A 28 kg battery pack slides out of a mobile robot's side. This part stops it before its weight passes the sill, until the fitter releases it with a finger.

Datum: the pivot axis, horizontal and square to the pack's travel.
- Pivot: a shoulder screw, shoulder 5 mm in diameter and 6 mm long.
- The pack's top passes 13 mm below the axis. It has a groove 14 mm wide and 6 mm deep, centred on the shoulder's length.
- With the pack home, the groove runs from below the axis to 234 mm inward. The pack must stop after 200 mm of travel, when the groove's inner end stands 34 mm inward of the axis.
- Pushing the pack in needs no hand on the catch.
- A cover closes 9.5 mm above the axis.
- Pull on the pack: 400 N.
- Dry, indoor; 100 a year.

The catch has to engage by itself, so it is a pawl that falls by its own weight. The incoming pack lifts it and a finger lifts it for release.

Its tip, 8 mm across, lies 30 mm inward and 15 mm below the pivot. It rests on the groove's floor, and its far side stands 34 mm inward, where the groove's end arrives after 200 mm. The pull pushes the tip toward the pivot and down, so the pawl can't climb out. It works as a strut: 400 N gives about 450 N along it, over 8 x 5 mm, or 11 MPa.

Mild steel 5 mm thick, laser cut, is ample and leaves 1 mm of play on the 6 mm shoulder. The hub is 14 mm across, which clears both cover and pack, with a drilled 5.2 mm hole. Tumbling takes the edges off for the finger, and zinc keeps rust off the pivot.

The part in FreeCAD (millimetres):

```python
"""Catch pawl, drawn lying flat: the pivot's axis is z, inward is -x and up is +y."""

import math
import FreeCAD as App
import Part
from FreeCAD import Vector

PLATE_T = 5
RAIL_T = 10
RAIL_TOP = 250
BATTERY = (464, 300, 130)
BATTERY_Z = 102
CATCH_GROOVE = (14, 6)
PAWL_REACH = 30
PAWL_HUB_D = 14
PAWL_TIP_D = 8
PAWL_HOLE_D = 5.2
CATCH_Z = RAIL_TOP - RAIL_T / 2
PAWL_DROP = CATCH_Z - (BATTERY_Z + BATTERY[2] - CATCH_GROOVE[1] + PAWL_TIP_D / 2)


def polar(d, angle):
    return Vector(d / 2 * math.cos(math.radians(angle)), d / 2 * math.sin(math.radians(angle)), 0)


def make_catch_pawl():
    """Falls by its weight; the pack lifts it on its way in, and a finger on its way out."""
    outline = arm_outline(Vector(-PAWL_REACH, -PAWL_DROP, 0), PAWL_HUB_D, PAWL_TIP_D)
    pawl = Part.Face(outline).extrude(Vector(0, 0, PLATE_T))
    return pawl.cut(Part.makeCylinder(PAWL_HOLE_D / 2, PLATE_T))


def arm_outline(tip, hub_d, tip_d):
    """Hub and tip, joined by their tangents."""
    reach, way = math.hypot(tip.x, tip.y), math.degrees(math.atan2(tip.y, tip.x))
    lean = math.degrees(math.acos((hub_d - tip_d) / 2 / reach))
    hub_start, hub_end = polar(hub_d, way + lean), polar(hub_d, way - lean)
    tip_start, tip_end = tip + polar(tip_d, way - lean), tip + polar(tip_d, way + lean)
    return Part.Wire([
        Part.Arc(hub_start, polar(hub_d, way + 180), hub_end).toShape(),
        Part.LineSegment(hub_end, tip_start).toShape(),
        Part.Arc(tip_start, tip + polar(tip_d, way), tip_end).toShape(),
        Part.LineSegment(tip_end, hub_start).toShape(),
    ])


result = make_catch_pawl()
Part.show(result)
```
